This servo gear has an obstacle on its own axis. Its 1.5 mm pin stands on a hood that covers the motor pinion. Heights are above the deck, in mm.

The hood is 6.8 across up to 3.55, then a 3.3 nose up to 6.4, where the gear rests. Overhead, a 3.0 boss ends at 11.85.

On a parallel axis 9.0 away sit both mates. The driver has 9 teeth, module 0.35, 25°, shift +0.3, from 1.2 to 3.4; ratio 43:9. A wheel ends at 1.2 below those teeth. The driven wheel has 28 teeth, module 0.5, 25°, shift -0.25, from 8.45 to 11.75; ratio 28:8. Between them, from 3.5 to 8.45, turns a pinion 8.05 across.

Torque at stall is 82 mN m, speed 760 rpm, greased. 200,000 are needed yearly.

The input teeth must lie low and the bearing high, so the gear becomes a cup over the hood. The cup's bore is 7.3 across and 5.0 deep, which clears the hood by 0.25 a side. Outside it is 9.4, and that leaves under 0.3 to the neighbouring 8.05 pinion. A wall of about 1 mm is what fits between.

The 43-tooth wheel rings the cup's mouth, 1.7 thick, 0.3 above the wheel below it. The 8-tooth pinion stands on the cup's 1.3 mm floor. It carries 82 mN m over 2 mm, 41 N, so I use nylon with 30% glass and full-radius roots. The pin runs in 5.25 mm of bore through floor and pinion, with 0.03 of play.

It is injection moulded, with teeth and bore in one mould half. Three pin gates in the wheel's underside keep it round, and their stubs end below the face.

The model, in FreeCAD:

```python
"""Second gear. z = 0 is the wheel's underside, 1.5 above the deck. GEAR_2_TOP and the constants in _Z count from the servo's underside, where the deck is at 22.6."""

import FreeCAD as App
import Part
from FreeCAD import Vector
from math import acos, cos, pi, radians, sin, tan


class Mesh:
    def __init__(self, module, pinion, wheel, centres, pressure_angle, addendum, shift, backlash):
        self.module = module
        self.pinion = pinion
        self.wheel = wheel
        self.centres = centres
        self.pressure_angle = pressure_angle
        self.addendum = addendum
        self.shift = shift
        self.backlash = backlash


DRAFT = 0.5
LEAD_IN, INSIDE_R = 0.3, 0.35
GATE_D, GATE_STUB, GATE_DIMPLE_D, GATE_SINK = 0.6, 0.15, 1.3, 0.25  # a pin gate tears off below the face
OUTER_BOSS_Z = 34.45
PIN_CENTRES = 9.0
MESH_2 = Mesh(0.35, 9, 43, PIN_CENTRES, 25, 0.95, 0.3, 0.07)
MESH_3 = Mesh(0.5, 8, 28, PIN_CENTRES, 25, 0.95, 0.25, 0.06)
ROOT_CLEARANCE = 0.2  # modules
PIN_D = 1.5
GEAR_BORE_D = PIN_D + 0.03
END_PLAY, FACE_GAP = 0.1, 0.3  # at each thrust face, and between wheels that pass over each other
GEAR_1_Z = 22.8
GEAR_1_FACE = 1.0
GEAR_2_FACE = 1.7
GEAR_2_Z = GEAR_1_Z + GEAR_1_FACE + FACE_GAP
GEAR_2_TOP = OUTER_BOSS_Z - END_PLAY
CUP_D, CUP_BORE_D, CUP_DEPTH, CUP_H = 9.4, 7.3, 5.0, 6.3
GEAR_2_GATE_R = 4.8
GATES = 3


def turned(profile):
    """A solid of revolution about Z, from (r, z) points."""
    points = [Vector(r, 0, z) for r, z in profile]
    face = Part.Face(Part.makePolygon(points + points[:1]))
    return face.revolve(Vector(0, 0, 0), Vector(0, 0, 1), 360)


def circles_at(shape, z):
    return [e for e in shape.Edges if isinstance(e.Curve, Part.Circle) and abs(e.CenterOfMass.z - z) < 0.01]


def drafted_pin(d, length):
    """The room of a core pin: d at its tip, widest at z = 0, with a lead-in there."""
    mouth = d / 2 + length * tan(radians(DRAFT))
    return turned([(0, 0), (mouth + LEAD_IN / 2, 0), (mouth, LEAD_IN), (d / 2, length), (0, length)])


def plain_bore(d, length, both_ends=False):
    """A parallel bore with a lead-in at z = 0, or at both ends."""
    r, far = d / 2, [(d / 2, length - LEAD_IN), (d / 2 + LEAD_IN / 2, length)] if both_ends else [(d / 2, length)]
    return turned([(0, 0), (r + LEAD_IN / 2, 0), (r, LEAD_IN), *far, (0, length)])


def gate_dimple(d=GATE_DIMPLE_D, gate_d=GATE_D):
    """A dimple, open at z = 0, round the stub of a pin gate."""
    dimple = Part.makeCone(d / 2, (d - GATE_SINK) / 2, GATE_SINK)
    return dimple.cut(Part.makeCylinder(gate_d / 2, GATE_STUB, Vector(0, 0, GATE_SINK - GATE_STUB)))


def involute(angle):
    return tan(angle) - angle


def spline(points):
    curve = Part.BSplineCurve()
    curve.interpolate(points)
    return curve.toShape()


def gear_outline(mesh, teeth, shift, thinning, phase):
    """An involute spur gear with one tooth centred on the angle phase. Each root is one full radius, tangent to both flanks."""
    module = mesh.module
    angle, pitch_r, step = radians(mesh.pressure_angle), module * teeth / 2, 2 * pi / teeth
    base_r, tip_r = pitch_r * cos(angle), pitch_r + module * (shift + mesh.addendum)
    root_r = pitch_r + module * (shift - mesh.addendum - ROOT_CLEARANCE)

    def roll(r):
        return acos(min(base_r / r, 1))

    def half(r):
        return (pi / 2 + 2 * shift * tan(angle) - thinning / module) / teeth + involute(angle) - involute(roll(r))

    def at(r, a):
        return Vector(r * cos(a), r * sin(a), 0)

    foot_r = pitch_r  # where flank and root radius meet
    for _ in range(12):
        gap = step / 2 - half(foot_r)
        foot_r += root_r - foot_r * (cos(roll(foot_r)) - sin(gap)) / cos(roll(foot_r) + gap)
    start_r = max(base_r, foot_r)
    radii = [start_r + (tip_r - start_r) * f for f in (0, 0.1, 0.35, 0.65, 1)]

    edges = []
    for k in range(teeth):
        mid = radians(phase) + k * step
        rising = [at(r, mid - half(r)) for r in radii]
        falling = [at(r, mid + half(r)) for r in reversed(radii)]
        if foot_r < base_r:
            edges.append(Part.LineSegment(at(foot_r, mid - half(base_r)), rising[0]).toShape())
        edges.append(spline(rising))
        edges.append(Part.Arc(rising[-1], at(tip_r, mid), falling[0]).toShape())
        edges.append(spline(falling))
        if foot_r < base_r:
            edges.append(Part.LineSegment(falling[-1], at(foot_r, mid + half(base_r))).toShape())
        root = Part.Arc(at(foot_r, mid + half(start_r)), at(root_r, mid + step / 2), at(foot_r, mid + step - half(start_r)))
        edges.append(root.toShape())
    return Part.Face(Part.Wire(edges))


def pinion_outline(mesh, facing):
    """The small gear of a mesh, with a gap toward its wheel."""
    return gear_outline(mesh, mesh.pinion, mesh.shift, 0, facing + 180 / mesh.pinion)


def wheel_outline(mesh, facing):
    """The large gear of a mesh, with a tooth toward its pinion."""
    angle, teeth = radians(mesh.pressure_angle), mesh.pinion + mesh.wheel
    working = acos(mesh.module * teeth / 2 * cos(angle) / mesh.centres)
    both_shifts = teeth * (involute(working) - involute(angle)) / (2 * tan(angle))
    return gear_outline(mesh, mesh.wheel, both_shifts - mesh.shift, mesh.backlash, facing)


height = GEAR_2_TOP - GEAR_2_Z
wheel = wheel_outline(MESH_2, 180).extrude(Vector(0, 0, GEAR_2_FACE))

cup = Part.makeCone(CUP_D / 2, CUP_D / 2 - 0.05, CUP_H - GEAR_2_FACE, Vector(0, 0, GEAR_2_FACE))
cup = cup.makeFillet(0.5, circles_at(cup, CUP_H))

pinion = pinion_outline(MESH_3, 180).extrude(Vector(0, 0, height - CUP_H))
pinion.translate(Vector(0, 0, CUP_H))

gear = wheel.fuse(cup).fuse(pinion).removeSplitter()

cup_bore = drafted_pin(CUP_BORE_D, CUP_DEPTH)
cup_bore = cup_bore.makeFillet(INSIDE_R, circles_at(cup_bore, CUP_DEPTH))
gear = gear.cut(cup_bore)
gear = gear.cut(plain_bore(GEAR_BORE_D, height - CUP_DEPTH).translated(Vector(0, 0, CUP_DEPTH)))

dimple = gate_dimple().translated(Vector(GEAR_2_GATE_R, 0, 0))
for i in range(GATES):
    gear = gear.cut(dimple.rotated(Vector(0, 0, 0), Vector(0, 0, 1), i * 360 / GATES))

result = gear
Part.show(result)
```
